Left half of a sprayer's blower housing and pistol grip; 100,000 a year. Datum: barrel axis, x back from the bottle's axis, z up, y = 0 the joint.

- Air duct: 49.8 mm across at x 80; 65 mm at x 172, 6 mm higher.
- Blower's rim: 78.8 mm across, x 173 to 201, centred at z 6; a key 2.4 mm thick stands before and behind it, up to z 44.
- Microswitch: 6.4 mm thick, centred on the joint, two 2.35 mm holes 9.5 mm apart about x 95, z -43.8.
- Switch link: 4 mm thick, slides at z -31.5.
- Fuse and splice: 20 mm long, upright at x 94 and 102, z -92.
- Cord: 6.4 mm, clamped at x 102.5, z -130 by two screws 14 mm apart.
- Right half: six 2.9 mm tapping screws reach 10 mm past the joint at (x, z) 100, 33.5; 93, -67; 92, -117; 82, -167.5; 211.5, 48; 211.5, -35.
- Front unit's latch: a tongue 3.4 mm thick, its inner face 64 mm from the barrel axis, with a barb raked 20 degrees, x 45.5 to 51.5, y -10, z -63.
- Back cover: meets the shell at x 223, z 5, on a plane whose top leans 3 degrees back; its two clips, 11 mm wide, snap over the screw bosses at x 211.5.

The hand carries 2.6 kg. Mains inside.

The blower, switch and wiring find their seats in this half, so that they can be laid in from one side before the other half closes. I mould it in V0 flame-retardant ABS with a straight pull across the joint. The wall is 2.5 mm over most of the housing, 1.6 mm behind the blind vent grooves and 1.5 mm behind the label. In the grip it is 2.9 mm at the front, but only 1.8 mm at the sides, where the palm's field is sunk 1.1 mm.

Thin ribs with round seats hold the duct, 0.2 mm clear at the shoulder. A slot in the front one and another in a small rib at x 112 guide the link. The switch lies on a ledge and drops over two 2.15 mm pegs. Two short ribs with notches cradle fuse and splice.

Screw bosses are 6 mm across, with holes of 2.4 mm tapering to 2.2 for the tapping threads. Between the clamp's two bosses a rib stands 2.6 mm below the joint, and the cord is pressed against it.

A tongue 0.9 mm wide and 1.5 mm high runs along most of the seam, to line the halves up. In front, an arm reaches from the grip to the latch, with a head undercut by 20 degrees so that a pull draws the barb in.

The part in build123d (millimetres):

```python
"""Left shell."""

from functools import cache
from math import hypot, radians, tan
from build123d import *

CUT, KEEP = Mode.SUBTRACT, Mode.INTERSECT
LATCH_X, LATCH_W, LATCH_R, LATCH_T = 45.5, 6, 64, 3.4  # the tongue lies on an arc about the barrel
LATCH_HOOK = 20
WALL, RIB, BLEND = 2.5, 1.6, 9.5
HOUSING = [(67.5, -27.5, 28, 28, 0.15, 0.15), (70, -29.5, 31, 30, 0.15, 0.15), (75, -32.5, 35, 32.5, 0.2, 0.2),
           (84, -35, 39.5, 35, 0.2, 0.25), (103, -37, 45, 39.5, 0.25, 0.3), (133, -39, 51.5, 43.5, 0.3, 0.3),
           (163, -41.5, 56.5, 46.5, 0.3, 0.3), (190, -44, 58.5, 47.5, 0.3, 0.3), (210, -46.5, 58.5, 47.5, 0.25, 0.3),
           (232, -47.5, 56, 46.5, 0.2, 0.25)]
BELLY = [(165, -38.5, -20, 13, 0.5, 0.5), (171, -43.5, -20, 16, 0.5, 0.5), (179, -45, -20, 17, 0.5, 0.5), (203, -47, -20, 18, 0.5, 0.5),
         (207, -49.5, -20, 18.5, 0.5, 0.5), (215, -49, -20, 18.5, 0.5, 0.5), (220, -45, -20, 17, 0.5, 0.5)]
HANDLE = [(-170, 66.5, 128.3, 23.7, 0.7, 0.9), (-162.5, 65, 129.5, 24.7, 0.7, 0.9), (-159, 66, 128.3, 23.7, 0.6, 0.75), (-156, 68.7, 126, 22, 0.5, 0.5),
          (-153.5, 74, 123.5, 19.5, 0.35, 0.35), (-150, 82.5, 120.5, 16.5, 0.25, 0.25), (-144, 87, 119, 14.5, 0.25, 0.25),
          (-131, 85, 120.5, 15, 0.25, 0.25), (-111, 80, 119, 16, 0.25, 0.25), (-89, 76.5, 116, 16, 0.25, 0.25),
          (-69, 74.5, 112.5, 15.5, 0.25, 0.25), (-50, 73.5, 109.5, 15.7, 0.25, 0.25), (-36, 73.5, 109.5, 17, 0.25, 0.25),
          (-22, 73.5, 111, 19, 0.25, 0.25)]
FOOT = [(-180, 67.5, 127, 22.5, 0.7, 0.9), (-178, 66, 128.5, 23.7, 0.7, 0.9), (-161, 66.2, 128.3, 23.5, 0.7, 0.9)]
SOLE_SLOPE, SKIRT_Z = 5, -162.5
HEEL, HEEL_W = (122.3, -182.4), 17  # bar under the sole, on which the filled gun leans
ARM_TOP, ARM_FOOT, ARM_W, ARM_HEAD = -61, -66.2, 10, (43.5, 55.5)
SEAM = Location((223, 0, 5), (0, 3, 0))  # where the back cover meets the shells
PANEL = [(85.5, -11), (86.5, 17.5), (191, 38.5), (194.5, 35), (153, 8.75), (111.5, -17.5)]  # the middle point keeps its long edge straight, and a land beside the vent field
LABEL = [(90, -9), (89.5, 13), (141, 24), (146.5, 9.5), (111.5, -14)]  # recess for the label
VENT_FIELD = [(120, -15.5), (195.5, 32.5), (212.5, 17.5), (208.5, 14), (207.5, -22.5), (167.5, -29.5)]
VENT_LIMIT = [(125.5, -17.5), (197, 28), (206.5, 18.5), (206, -5), (167, -27.5)]
VENT_START, VENT_DIP = 120, 1.5  # the field sinks toward the back, in degrees
VENT_AT, VENT_ANGLE, VENT_PITCH, VENT_W = (182.5, 0.5), 33.5, 10.5, 5
GRIP = [(103, -54.5), (98.5, -58), (94.5, -63.5), (92.7, -72), (97, -94), (101, -120), (102.5, -138), (105.5, -143), (114, -144.5)]
GRIP_DEPTH = 1.1
LIPS = [(HOUSING, 2, 75, 219, 0), (HOUSING, 1, 122, 168, 0), (HANDLE, 1, -146, -39, 0), (HANDLE, 2, -143, -43, GRIP_DEPTH)]
FOOT_FIELD = [(78, -165.5), (78, -172.5), (122, -176), (122, -165.5)]
COVER_BOSSES = [(211.5, 48), (211.5, -35)]  # the back cover's clips snap over these two
SCREWS = [(100, 33.5), (93, -67), (92, -117), (82, -167.5), *COVER_BOSSES]  # heads on the right side
PILOT = 2.3
BOSS_D = 6
CLAMP_AT = (102.5, 0, -130)
CLAMP_PITCH = 14
DUCT_X, DUCT_R, MOTOR_Z = 67, 25, 6
SHOULDER_X = 173
DUCT_END = 199
LINK_Z = -31.5
LINK_T = 4
LINK_STOP = 80.5
LINK_GUIDE = 111.2
SWITCH_X, SWITCH_Z, SWITCH_T, SWITCH_HOLES = 95, -43.8, 6.4, 9.5
FUSE_X, SPLICE_X, FUSE_Z, FUSE_L, FUSE_ENDS = 94, 102, -92, 20, 28  # live metal keeps 8 from the screws and the outside


def across(x, z=0):
    """The plane square to the barrel at x; its sketch axes are y and z."""
    return Plane((x, 0, z), (0, 1, 0), (1, 0, 0))


def arch(start, end, depth, full_start, full_end, whole=False):
    """A half section over a base line on x, with 2 degrees of draft. Fullness 0.15 is an ellipse, 1 nearly square."""
    rise = [depth * (0.55 + 0.45 * full) for full in (full_start, full_end)]
    run = [0.28 * (1 - full) * (end - start) + 0.05 * depth for full in (full_start, full_end)]
    top, lean = 1.6 * depth - sum(rise) / 4, 0 if whole else 0.035
    curve = Edge.make_bezier((start, 0), (start + lean * rise[0], rise[0]), (start + run[0], top),
                             (end - run[1], top), (end - lean * rise[1], rise[1]), (end, 0))
    return Wire([curve, curve.mirror(Plane.XZ) if whole else Edge.make_line((end, 0), (start, 0))])


def inset(rows, wall):
    """The rows of the body that lies one wall further in."""
    inner = []
    for k, row in enumerate(rows):
        a, b = rows[max(k - 1, 0)], rows[min(k + 1, len(rows) - 1)]
        slopes = [way * (b[i] - a[i]) / (b[0] - a[0]) for i, way in ((1, -1), (2, 1), (3, 1))]
        mean = sum(slopes) / 3
        shift = wall * mean / hypot(1, mean)
        less = [wall * hypot(1, s) - s * shift for s in slopes]
        inner.append((row[0] + shift, row[1] + less[0], row[2] - less[1], row[3] - less[2], *row[4:]))
    return inner


def even(rows, count=24):
    """Rows at even steps on smooth curves through the given ones: a loft through uneven rows bulges."""
    steps = [hypot(b[0] - a[0], max(abs(v - u) for u, v in zip(a[1:4], b[1:4]))) for a, b in zip(rows, rows[1:])]
    rates = [[(v - u) / h for u, v in zip(a, b)] for a, b, h in zip(rows, rows[1:], steps)]
    inner = [[(p * k + q * h) / (h + k) for p, q in zip(a, b)] for a, b, h, k in zip(rates, rates[1:], steps, steps[1:])]
    slopes, out = [rates[0], *inner, rates[-1]], []
    for i in range(count):
        s, k = i * sum(steps) / (count - 1), 0
        while k < len(steps) - 1 and s > steps[k]:
            s, k = s - steps[k], k + 1
        t, h = s / steps[k], steps[k]
        out.append([(1 + 2 * t) * (1 - t) ** 2 * a + t * (1 - t) ** 2 * h * p + t * t * (3 - 2 * t) * b + t * t * (t - 1) * h * q
                    for a, b, p, q in zip(rows[k], rows[k + 1], slopes[k], slopes[k + 1])])
    return out


def lying(rows, past, ruled=False):
    """The left half of a body along x; it reaches past the parting plane."""
    return Solid.make_loft([Plane((x, past, 0), (0, 0, 1), (1, 0.02 * (x == rows[0][0]), 0)) * arch(z0, z1, w + past, *full)
                            for x, z0, z1, w, *full in (rows if ruled else even(rows, 32))], ruled)


def upright(rows, past, sloped=0):
    """The left half of a body along z. The first rows may be sloped."""
    rows = rows if sloped else even(rows, 44)
    sole = (-tan(radians(SOLE_SLOPE)), -0.02, -1)
    places = [Plane(((r[1] + r[2]) / 2, past, r[0]), z_dir=sole, x_dir=(1, 0, sole[0])) if k < sloped else
              Plane(((r[1] + r[2]) / 2, past, r[0]), (1, 0, 0), (0, 0.02 * bool(sloped), -1)) for k, r in enumerate(rows)]
    return Solid.make_loft([place * arch((x0 - x1) / 2, (x1 - x0) / 2, w + past, *full)
                            for place, (z, x0, x1, w, *full) in zip(places, rows)], bool(sloped))


def sunk(outline, floor):
    """What is taken out of the left side within an outline, down to a floor."""
    with BuildPart() as field:
        with BuildSketch(Plane.XZ.offset(55)):
            Polygon(*outline, align=None) if isinstance(outline, list) else add(outline)
        extrude(amount=-45)
        add(floor, mode=CUT)
    return field.part


def dished(outline, body, depth, apex, corner):
    """The same with sloping walls: they run from the outline on the body toward an apex inside it."""
    apex = Vector(apex)
    rays = [body.find_intersection_points(Axis((x, -60, z), (0, 1, 0)))[0][0] - apex for x, z in outline]
    with BuildPart() as field:
        for reach in (20, 60):
            with BuildSketch(Plane.XZ.offset(reach - apex.Y)) as shape:
                Polygon(*[tuple(apex - ray * reach / ray.Y)[::2] for ray in rays], align=None)
                fillet(shape.vertices().sort_by(Axis.X)[:corner[1]], corner[0] * reach / 40)
        loft()
        add(Pos(0, depth, 0) * body, mode=CUT)
    return field.part


def dipped(body, depth):
    """A body moved in to the floor of the vent field."""
    return Pos(0, depth, 0) * body.rotate(Axis((VENT_START, -35, 0), (0, 0, 1)), VENT_DIP)


def blended(housing, handle, radius):
    """Housing and handle as one body, with a fillet where they meet."""
    both = housing.fuse(handle)
    return both.fillet(radius, [e for e in new_edges(housing, handle, combined=both) if e.bounding_box().min.Y < -5])


@cache
def shell_outside():
    housing, foot = lying(HOUSING, 0.5), upright(FOOT, 0.8, 2)
    with BuildSketch() as vents:
        with Locations(Location(VENT_AT, VENT_ANGLE)):
            with GridLocations(0, VENT_PITCH, 1, 3):
                Rectangle(130, VENT_W)
            Rectangle(VENT_W, 50, rotation=21, mode=CUT)
        Polygon(*VENT_LIMIT, align=None, mode=KEEP)
    with BuildPart() as grip:
        with BuildSketch(Plane.XZ.offset(15.5)):
            with BuildLine():
                Spline(GRIP)
                Polyline(GRIP[-1], (130, -140), (130, -56), GRIP[0])
            make_face()
        extrude(amount=24, dir=(-0.8, -1, 0), both=True)  # the step slopes
        add(upright(inset(HANDLE, GRIP_DEPTH), 1.6), mode=CUT)
    with BuildPart() as outside:
        add(blended(housing, upright(HANDLE, 0.5), BLEND))
        split(bisect_by=Plane((0, 0, SKIRT_Z), z_dir=(0, 0.02, 1)))
        add([lying(BELLY, 0.6, True), foot])
        add(dished(PANEL, housing, 1.3, (130, 5, 12), (5, 3)), mode=CUT)
        add(dished(LABEL, housing, 2.3, (122, 0, 5), (2.5, 5)), mode=CUT)
        add(sunk(VENT_FIELD, dipped(housing, 0.5)), mode=CUT)
        add(sunk(vents.sketch, dipped(housing, 2.3)), mode=CUT)
        add(sunk(FOOT_FIELD, Pos(0, 1, 0) * foot), mode=CUT)
        add(grip.part, mode=CUT)
        with BuildSketch(Plane.XZ.offset(-0.7)):
            with Locations(HEEL):
                RectangleRounded(3.5, 2.8, 0.8)
        extrude(amount=HEEL_W + 0.7, taper=0.5)
        with BuildSketch(across(ARM_HEAD[1] - 1)):  # latch arm
            with BuildLine():
                ThreePointArc((0.9, ARM_TOP), (-5, ARM_TOP - 0.9), (-ARM_W, ARM_TOP - 2.8))
                Polyline((-ARM_W, ARM_TOP - 2.8), (-ARM_W, ARM_FOOT + 0.1), (0.9, ARM_FOOT - 0.1), (0.9, ARM_TOP))
            make_face()
        extrude(amount=27)
        with BuildSketch(Plane.XZ.offset(-1)):  # its head hooks over the lid's tongue
            Polygon((ARM_HEAD[0], ARM_TOP + 0.3), (ARM_HEAD[0], ARM_FOOT), (LATCH_X - 0.4, ARM_FOOT), (LATCH_X - 0.4, -64), (LATCH_X + LATCH_W + 0.4, -64),
                    (LATCH_X + LATCH_W + 0.4, -71), (ARM_HEAD[1], -71), (ARM_HEAD[1], ARM_TOP - 1.3), (ARM_HEAD[1] - 3, ARM_TOP + 0.3), align=None)
        extrude(amount=ARM_W + 1, taper=0.8)
        with BuildSketch(across(LATCH_X - 0.35)):
            Circle(LATCH_R + LATCH_T + 0.4)
            Circle(LATCH_R - 0.2, mode=CUT)
            with Locations(Location((0.05 - ARM_W, -62.9), -LATCH_HOOK)):  # undercut for the barb
                Rectangle(4, 8, align=(Align.MAX, Align.CENTER))
        extrude(amount=LATCH_W + 0.7, mode=CUT)
    return outside.part


@cache
def shell_room():
    """The bare room inside a shell."""
    rows = inset(HOUSING, WALL)
    housing = lying([(HOUSING[0][0] + WALL, *rows[0][1:]), *rows[1:]], 2)
    belly = [(x + WALL * (k < 2) - WALL * (k > 4) + (k in (3, 4)), z0 + WALL, z1, w - WALL, *full) for k, (x, z0, z1, w, *full) in enumerate(BELLY)]
    foot = [(z, FOOT[1][1] + WALL, FOOT[1][2] - WALL, FOOT[1][3] - WALL, *FOOT[1][4:]) for z in (FOOT[0][0] + WALL, SKIRT_Z - 1)]
    handle = inset(HANDLE[:2], WALL + 1.6) + [(z, x0, x1 + 0.4 - GRIP_DEPTH, *rest) for z, x0, x1, *rest in inset(HANDLE, WALL + 0.4)[2:]]
    with BuildPart() as room:
        add([blended(housing, upright(handle, 2), BLEND + WALL), lying(belly, 2.2, True), upright(foot, 2.4, 1)])
        for field, floor in ((PANEL, Pos(0, 1.3, 0) * housing), (VENT_FIELD, dipped(housing, 1.4))):  # the wall follows them
            add(sunk(offset(Face(Wire.make_polygon(field)), 1.8, mode=Mode.PRIVATE), floor), mode=CUT)
    return room.part


@cache
def shell_ribs():
    """Seats of the duct and the blower cover, guides of the link, the ledge beside the switch and the cradle of fuse and splice."""
    ribs = []
    for x, low, high, seat_r, seat_z in ((LINK_STOP - RIB, -38.5, 50, DUCT_R + 0.2, 0), (LINK_GUIDE, LINK_Z - 3.5, LINK_Z + 3.5, DUCT_R, 0),
                                         (SHOULDER_X - RIB - 0.3, -55, 65, 32.7, MOTOR_Z), (DUCT_END + 2.35, -55, 65, 35, MOTOR_Z)):
        with BuildPart() as rib:
            with BuildSketch(Plane.XZ.offset(-3)):
                with Locations((x + RIB / 2, (low + high) / 2)):
                    Rectangle(RIB - 0.2, high - low)
            extrude(amount=53, taper=-0.5)
            with BuildSketch(across(x - 1, seat_z)):
                Circle(seat_r)
            extrude(amount=RIB + 2, mode=CUT)
        ribs.append(rib.part)
    with BuildPart() as ledge:
        with BuildSketch(Plane.XZ.offset(SWITCH_T / 2 + 0.1)):
            with Locations((SWITCH_X, SWITCH_Z)):
                SlotCenterToCenter(SWITCH_HOLES + 1, 2.6)
        extrude(amount=18, taper=-0.5)
    with BuildPart() as cradle:
        with BuildSketch(Plane.XZ.offset(-3)):
            with Locations(((FUSE_X + SPLICE_X) / 2, FUSE_Z)), GridLocations(0, FUSE_L + 2, 1, 2):
                Rectangle(SPLICE_X - FUSE_X + 7, RIB - 0.2)
        extrude(amount=20, taper=-0.5)
        with Locations((FUSE_X, 0, FUSE_Z), (SPLICE_X, 0, FUSE_Z)):
            Cylinder(1.35, FUSE_ENDS, mode=CUT)
    return [*ribs, ledge.part, *cradle.solids()]


def shell_openings():
    """Nose, back, the link's slots and the notches for the blower's keys."""
    with BuildPart() as openings:
        with BuildSketch(across(DUCT_X - 1)):
            Circle(DUCT_R + 0.1)
        extrude(amount=8)
        with Locations((74, 0, LINK_Z - 0.05)):  # the link can rise by only 0.1, so that its cam presses the switch well home
            Box(20, LINK_T + 0.5, 6.3)
        with Locations((LINK_GUIDE, 0, LINK_Z - 0.05)):
            Box(6, LINK_T, LINK_T - 0.1)
        with Locations((SHOULDER_X - 1, 0, MOTOR_Z + 35), (DUCT_END + 3, 0, MOTOR_Z + 35)):
            Box(6, 2.7, 8)
        with Locations(SEAM * Rot(0, 0, -0.6) * Pos(15, 0, 0)):
            Box(30, 120, 140)
    return openings.part


def posts(places, start, diameter, end, taper):
    """Round posts or holes along -y, from y = start to y = end."""
    length = start - end
    return [Solid.make_cone(diameter / 2, diameter / 2 + length * tan(radians(taper)), length, Plane((x, start, z), (1, 0, 0), (0, -1, 0))) for x, z in places]


def shell(inside):
    """A left half with its ribs and whatever else stands inside it."""
    return split(shell_outside() - shell_room().cut(*shell_ribs(), *inside), Plane.XZ)


def seam_lips(inner, outer, start, end, shorter=0):
    """Bands in the rim, between two distances from the inside and from y = start to y = end."""
    with BuildPart() as lips:
        with BuildSketch(Plane.XZ.offset(-start)):
            for rows, side, low, high, shift in LIPS:
                steps = [k for k, row in enumerate(even(rows, 60)) if low < row[0] < high]
                rails = [[(row[0], row[side]) if rows is HOUSING else (row[side], row[0])
                          for row in even(inset(rows, WALL + shift - by), 60)[steps[0] + shorter:steps[-1] - shorter]] for by in (inner, outer)]
                with BuildLine():
                    for rail, tip in zip(rails, (0, -1)):
                        Spline(rail)
                        Line(rails[0][tip], rails[1][tip])
                make_face()
        extrude(amount=end - start, dir=(0, 1, 0))
    return lips.part


CLAMP_SCREWS = [(CLAMP_AT[0] + way * CLAMP_PITCH / 2, CLAMP_AT[2]) for way in (-1, 1)]

with BuildPart() as saddle:  # the cord is clamped against it
    with BuildSketch(Plane.XZ.offset(2.6)):
        with Locations((CLAMP_AT[0], CLAMP_AT[2])):
            Rectangle(CLAMP_PITCH - 4, RIB)
    extrude(amount=15, taper=-0.5)
bosses, pilots = posts(SCREWS + CLAMP_SCREWS, 3, BOSS_D, -38, 0.6), posts(SCREWS + CLAMP_SCREWS, 4, PILOT + 0.2, -41, -0.6)
half = shell([saddle.part, *[boss - pilot for boss, pilot in zip(bosses, pilots)]])
tongue = seam_lips(0.25, 1.15, -0.3, 1.5, 1)
with BuildPart() as left:
    add([half, tongue])
    add(shell_openings(), mode=CUT)
    add(posts([(SWITCH_X + way * SWITCH_HOLES / 2, SWITCH_Z) for way in (-1, 1)], 2, 2.15, -4, 0.5))  # pegs of the switch

result = left.part
```
